This is the upper body of a survey drone, which keeps rain and dust off the electronics but carries no flight load. Datum: frame centre at arm height, z up, nose toward -y, in mm. Screws hold it to the frame at (±37.8, ±59.8, 17). Four 26 mm arm barrels leave along the diagonals, each with a 32 mm sealing ring whose inner face is 136.5 out. A lower shell meets it at z -23, with screws at (±62, ±97). A lid 108 wide, from y -150.5 to 96, seals at z 58, with screws at x ±44, y -112, -18 and 76. A 16 mm mast column passes at (0, 118) and a 12 mm button at (32, 114). The battery door leans 30 degrees, and its M4 screw enters at (0, 155, -14). Frame plates inside are 132 wide; below z -17 a leg bracket on each side, 19 wide, reaches out to x ±74.5 at y 0; propellers sweep 250 round (±279, ±279). 100 a year.

Sockets, bosses, ribs and a sloping door seat in one piece would need a costly mould with slides, which 100 a year don't repay. I sinter it in PA12 and paint it. As it carries no flight load, the wall is 1.8 mm.

The body is 140 mm wide, which leaves room round the 132 mm plates, and its corners are cut back so that the propeller tips clear them by about 19 mm. Four round sockets reach out along the arms. Each ends 2 mm short of the barrel's ring, to squeeze a foam gasket, and its 27 mm hole leaves 0.5 mm round the barrel, so the arm doesn't load the shell.

Ribbed lugs 3 mm thick reach in to the frame's screws. Lid, lower shell and door screw into heat-set inserts in bosses. A 2 mm deep groove for foam runs round the hatch and round each lid screw. The mast's hole is 20 mm, for a grommet, and an eave sheds rain over the door's top edge.

The model, in CadQuery:

```python
"""Main shell."""

import math
import cadquery as cq

MOTOR_R = 395
ARM_ANGLES = (225, 315, 45, 135)  # front right, front left, rear left, rear right, as the craft flies
M3_CLEAR = 3.4
BOSS_D = 9
INSERT_D, INSERT_L = 4, 6
WALL = 1.8
SIDE_X, NOSE_Y, DECK_Z, KEEL_Z, SEAM_Z = 70, 155, 58, -92, -23
NOSE_CORNER, SIDE_CORNER = (38.5, 147), (SIDE_X, 110)  # the tail repeats the nose
SHELL_SECTION = ((40, 68), (SIDE_X + 3, 46), (SIDE_X + 3, -35.5), (47, -57), (42, KEEL_Z))
CHIN_TOP, CHIN_FOOT, KEEL_END = (NOSE_Y + 4, -22), (111, -58), (108, KEEL_Z)
CREASE_R, EDGE_R, BROW = 7, 3, (5, 4)
SOCKET_D, SOCKET_END, SOCKET_BLEND = 34, 134.5, 12
BLISTER = ((60, -2), (77, -15), (77, -35.5), (60, -42))  # fairing over each leg bracket
BLISTER_W = 25
LIP_PLAY = 0.25
SHELL_SCREWS = [(sx * 62, sy * 97) for sy in (-1, 1) for sx in (-1, 1)]
SHELL_BOSS_H = 10
LUG_T, LUG_W = 3, 12
COVER_NOSE, COVER_HALF = 150.5, ((36.5, -143), (54, -122), (54, 96))
HATCH_INSET = 7
GASKET_INSET = 2
GASKET_W = 3
GROOVE_DEPTH = 2
COVER_SCREWS, SEAL_D = [(sx * 44, y) for y in (-112, -18, 76) for sx in (-1, 1)], 15  # the gasket rings each screw
BUTTON_AT = (32, 114)
BUTTON_D = 12
TRAY_END = 90
PORCH_W, PORCH_L, PORCH_Y, PORCH_LEAN, PORCH_FACE_T, PORCH_DEPTH, EAVE = 86, 97, 110, 30, 3, 25, 8
DOOR_SCREW_AT = 90.5
DOOR_BOSS_D = 11
DOOR_INSERT = (4, 6)
FRAME_T = 2
FRAME_GAP = 30
PLATE_Z = FRAME_GAP / 2 + FRAME_T
BLOCK_FROM = 48
BLOCK_HOLES = [(x, y) for y in (-15.5, 15.5) for x in (5, 21)]  # screws of a root block, the frame's clamp for an arm; x runs out along the arm
STUB_BARREL_D = 26
STUB_PLAY = 0.5
MAST_Y = 118
MAST_GROMMET = (20, 15.4)
PORCH = cq.Plane(
    origin=(0, PORCH_Y, KEEL_Z),
    xDir=(-1, 0, 0),
    normal=(0, math.cos(math.radians(PORCH_LEAN)), -math.sin(math.radians(PORCH_LEAN))),
)  # y runs up the door's seat, z out of it


def turn_xy(x, y, angle):
    a = math.radians(angle)
    return x * math.cos(a) - y * math.sin(a), x * math.sin(a) + y * math.cos(a)


def on_blocks(holes):
    """Where these holes of a root block lie on the plates, for all four arms."""
    return [turn_xy(BLOCK_FROM + x, y, a) for a in ARM_ANGLES for x, y in holes]


LUG_SCREWS = [p for p in on_blocks(BLOCK_HOLES[1::2]) if abs(p[0]) < abs(p[1])]


def bosses(points, d, z0, z1):
    """Upright round bosses from z0 to z1."""
    return cq.Workplane("XY", origin=(0, 0, z0)).pushPoints(points).circle(d / 2).extrude(z1 - z0)


def slab(xs, ys, zs):
    """A block between two values of each of x, y and z."""
    middle = (sum(xs) / 2, sum(ys) / 2, sum(zs) / 2)
    return cq.Workplane("XY", origin=middle).box(*(abs(b - a) for a, b in (xs, ys, zs)))


def both(half):
    return -half, half


def outline(half, radius, inset=0):
    """A symmetric outline from its right half, with rounded corners."""
    left = [(-x, y) for x, y in reversed(half)]
    wire = cq.Workplane("XY").polyline([*half, *left]).close().val()
    if inset:
        wire = wire.offset2D(-inset, "intersection")[0]
    return cq.Sketch().face(wire).vertices().fillet(radius).reset()


def bowed_plate(half, radius, inset, bows, z, height):
    """A plate with a symmetric outline from its right half, with rounded corners; bows bulge its two ends."""
    depth = inset + radius
    sides = [cq.Vector(y1 - y0, x0 - x1).normalized() for (x0, y0), (x1, y1) in zip(half, half[1:])]
    normals = [cq.Vector(0, -1), *sides, cq.Vector(0, 1)]
    last = len(half) - 1
    right = []  # start, middle and end of each rounded corner
    for k, (x, y) in enumerate(half):
        before, after = normals[k], normals[k + 1]
        centre = cq.Vector(x, y) - (before + after) * (depth / (1 + before.dot(after)))
        bow = {0: bows[0], last: bows[1]}.get(k)
        if bow is not None:
            # The corner's centre lies at the same depth from the side and from the bow
            rise = bow - y
            bow_r = (x**2 + rise**2) / (2 * abs(rise))
            bow_centre = cq.Vector(0, bow - math.copysign(bow_r, rise))
            side = after if k == 0 else before
            along = cq.Vector(-side.y, side.x)
            start = cq.Vector(x, y) - side * depth - bow_centre
            run = start.dot(along)
            reach = math.sqrt(run**2 - start.dot(start) + (bow_r - depth) ** 2)
            spoke = start + along * (math.copysign(reach, rise) - run)
            centre = bow_centre + spoke
            if k == 0:
                before = spoke.normalized()
            else:
                after = spoke.normalized()
        points = [centre + d.normalized() * radius for d in (before, before + after, after)]
        right.append([(p.x, p.y) for p in points])
    left = [[(-x, y) for x, y in reversed(corner)] for corner in reversed(right)]

    path = cq.Workplane("XY", origin=(0, 0, z)).moveTo(*right[0][0])
    for k, (start, middle, end) in enumerate(right + left):
        if k == len(half) and bows[1] is not None:
            path = path.threePointArc((0, bows[1] - inset), start)
        elif k:
            path = path.lineTo(*start)
        path = path.threePointArc(middle, end)
    if bows[0] is not None:
        path = path.threePointArc((0, bows[0] + inset), right[0][0])
    return path.close().extrude(height, clean=False)


def body(inset, z, height):
    half = [(x, -y) for x, y in (NOSE_CORNER, SIDE_CORNER)] + [SIDE_CORNER, NOSE_CORNER]
    return bowed_plate(half, max(CREASE_R - inset, 2), inset, both(NOSE_Y), z, height)


def cover(inset, z, height, radius=4):
    return bowed_plate(COVER_HALF, radius, inset, (-COVER_NOSE, None), z, height)


def gasket(play, z0, z1):
    """A band round the hatch, with a ring round each screw."""
    return (
        cover(GASKET_INSET - play, z0, z1 - z0, 4 + GASKET_W)
        .cut(cover(GASKET_INSET + GASKET_W + play, z0, z1 - z0))
        .union(bosses(COVER_SCREWS, SEAL_D + 2 * play, z0, z1))
        .cut(bosses(COVER_SCREWS, SEAL_D - 2 * GASKET_W - 2 * play, z0, z1))
    )


def on_porch(width, start, end, out, amount):
    """A block that starts this far out of the door's seat, from start to end up it."""
    return (
        cq.Workplane(PORCH)
        .workplane(offset=out)
        .center(0, (start + end) / 2)
        .rect(width, end - start)
        .extrude(amount)
    )


def hull(inset):
    """The faceted body with its keel, or the room that lies inset inside it."""
    side = [(CHIN_TOP[0], DECK_Z + 10), CHIN_TOP, CHIN_FOOT, (KEEL_END[0], KEEL_Z - 5)]
    front = [*SHELL_SECTION[:-1], (SHELL_SECTION[-1][0] - 0.7, KEEL_Z - 5)]
    front_prism = (
        cq.Workplane("XZ", origin=(0, 2 * NOSE_Y, 0))
        .placeSketch(outline(front, EDGE_R, inset))
        .extrude(4 * NOSE_Y)
    )
    side_prism = (
        cq.Workplane("YZ", origin=(-2 * SIDE_X, 0, 0))
        .placeSketch(outline(side, EDGE_R, inset))
        .extrude(4 * SIDE_X)
    )
    return (
        body(inset, KEEL_Z + inset, DECK_Z - KEEL_Z - 2 * inset)
        .faces(">Z")
        .edges()
        .chamfer(BROW[0], BROW[1])
        .intersect(front_prism)
        .intersect(side_prism)
    )


def blister(inset):
    """The fairings over both leg brackets."""
    half_w = BLISTER_W / 2 - inset
    fairing = (
        cq.Workplane("XZ", origin=(0, half_w, 0))
        .placeSketch(outline(BLISTER, EDGE_R, inset))
        .extrude(2 * half_w)
    )
    if not inset:
        fairing = fairing.faces("|Y").edges().fillet(WALL)
    return fairing.cut(slab(both(BLISTER[0][0] + 2 - inset), both(BLISTER_W), both(-KEEL_Z)))


def porch(inset):
    """The wedge under the tail that gives the door a flat seat, or the room inside it."""
    face, top = -PORCH_FACE_T if inset else 0, PORCH_L + WALL - inset
    wedge = on_porch(PORCH_W - 2 * inset, -PORCH_DEPTH, top, face, inset - PORCH_DEPTH - face)
    return wedge.intersect(slab(both(PORCH_W), (TRAY_END + inset, 2 * NOSE_Y), (KEEL_Z + inset, DECK_Z)))


def arms(d, length):
    """Round bars from the centre out along all four arms."""
    along_x = cq.Location((0, 0, 0), (0, 1, 0), 90)
    return cq.Workplane("XY").newObject(
        [
            cq.Solid.makeCylinder(d / 2, length).moved(cq.Location((0, 0, 0), (0, 0, 1), a) * along_x)
            for a in ARM_ANGLES
        ]
    )


def skin():
    """The whole hollow body, from which the main shell and the lower shell are cut."""
    shell = hull(0).union(arms(SOCKET_D, SOCKET_END))
    shell = (
        shell.edges("%ELLIPSE")
        .filter(lambda e: abs(abs(e.Center().x) - SIDE_X) < 0.01 and abs(e.Center().z) < SOCKET_D / 2)
        .fillet(SOCKET_BLEND)
    )
    shell = (
        shell.union(blister(0))
        .union(porch(0))
        .cut(hull(WALL))
        .cut(blister(WALL))
        .cut(porch(WALL))
    )
    # The seat is a flat wall right across the porch, with an eave over it
    shell = (
        shell.union(on_porch(PORCH_W, WALL, PORCH_L, 0, -PORCH_FACE_T))
        .cut(on_porch(PORCH_W, 0, PORCH_L, 0, EAVE))
        .union(on_porch(PORCH_W, PORCH_L, PORCH_L + WALL, 0, EAVE))
    )
    return shell.cut(arms(SOCKET_D - 2 * WALL, SOCKET_END - 2 * WALL)).cut(
        arms(STUB_BARREL_D + 2 * STUB_PLAY, SOCKET_END + 1)
    )


ledge, boss_z = DECK_Z - 2 * WALL, DECK_Z - INSERT_L - 2
part = skin().cut(slab(both(MOTOR_R), both(MOTOR_R), (SEAM_Z, 2 * KEEL_Z)))

# Hatch with its gasket groove and the ears for the cover
part = (
    part.union(cover(1, ledge, WALL + 1))
    .cut(cover(HATCH_INSET, ledge - 1, 10))
    .union(bosses(COVER_SCREWS, SEAL_D + 3.5, ledge, DECK_Z))
    .union(bosses(COVER_SCREWS, BOSS_D, boss_z, DECK_Z))
    .cut(bosses(COVER_SCREWS, INSERT_D, boss_z + 1, DECK_Z))
    .cut(gasket(LIP_PLAY, DECK_Z - GROOVE_DEPTH, DECK_Z))
    .cut(bosses([(0, MAST_Y)], MAST_GROMMET[0], boss_z, DECK_Z))
    .cut(bosses([BUTTON_AT], BUTTON_D + 0.2, boss_z, DECK_Z))
)

# Ribbed lugs that bolt to the root blocks
for x, y in LUG_SCREWS:
    wall = math.copysign(SIDE_X - 1, x)
    part = part.union(slab((x, wall), (y - LUG_W / 2, y + LUG_W / 2), (PLATE_Z, PLATE_Z + LUG_T)))
    for rib in both(LUG_W / 2 - WALL / 2):
        part = part.union(
            cq.Workplane("XZ", origin=(0, y + rib + WALL / 2, 0))
            .polyline([(x, PLATE_Z + 1), (wall, PLATE_Z + 1), (wall, PLATE_Z + 24), (x, PLATE_Z + LUG_T)])
            .close()
            .extrude(WALL)
        )
part = part.union(bosses(LUG_SCREWS, LUG_W - 2, PLATE_Z, PLATE_Z + LUG_T))
part = part.cut(bosses(LUG_SCREWS, M3_CLEAR, PLATE_Z, PLATE_Z + LUG_T))

# Bosses for the lower shell and the battery door
for x, y in SHELL_SCREWS:
    part = part.union(slab((x, math.copysign(SIDE_X - 1, x)), (y - 3, y + 3), (SEAM_Z, SEAM_Z + SHELL_BOSS_H)))
door_screw = cq.Workplane(PORCH).center(0, DOOR_SCREW_AT)
part = (
    part.union(bosses(SHELL_SCREWS, BOSS_D, SEAM_Z, SEAM_Z + SHELL_BOSS_H))
    .cut(bosses(SHELL_SCREWS, INSERT_D, SEAM_Z, SEAM_Z + INSERT_L + 1))
    .union(door_screw.circle(DOOR_BOSS_D / 2).extrude(-(DOOR_INSERT[1] + 3), combine=False))
    .cut(door_screw.circle(DOOR_INSERT[0] / 2 + 0.5).extrude(-(DOOR_INSERT[1] + 1), combine=False))
)

result = part
```
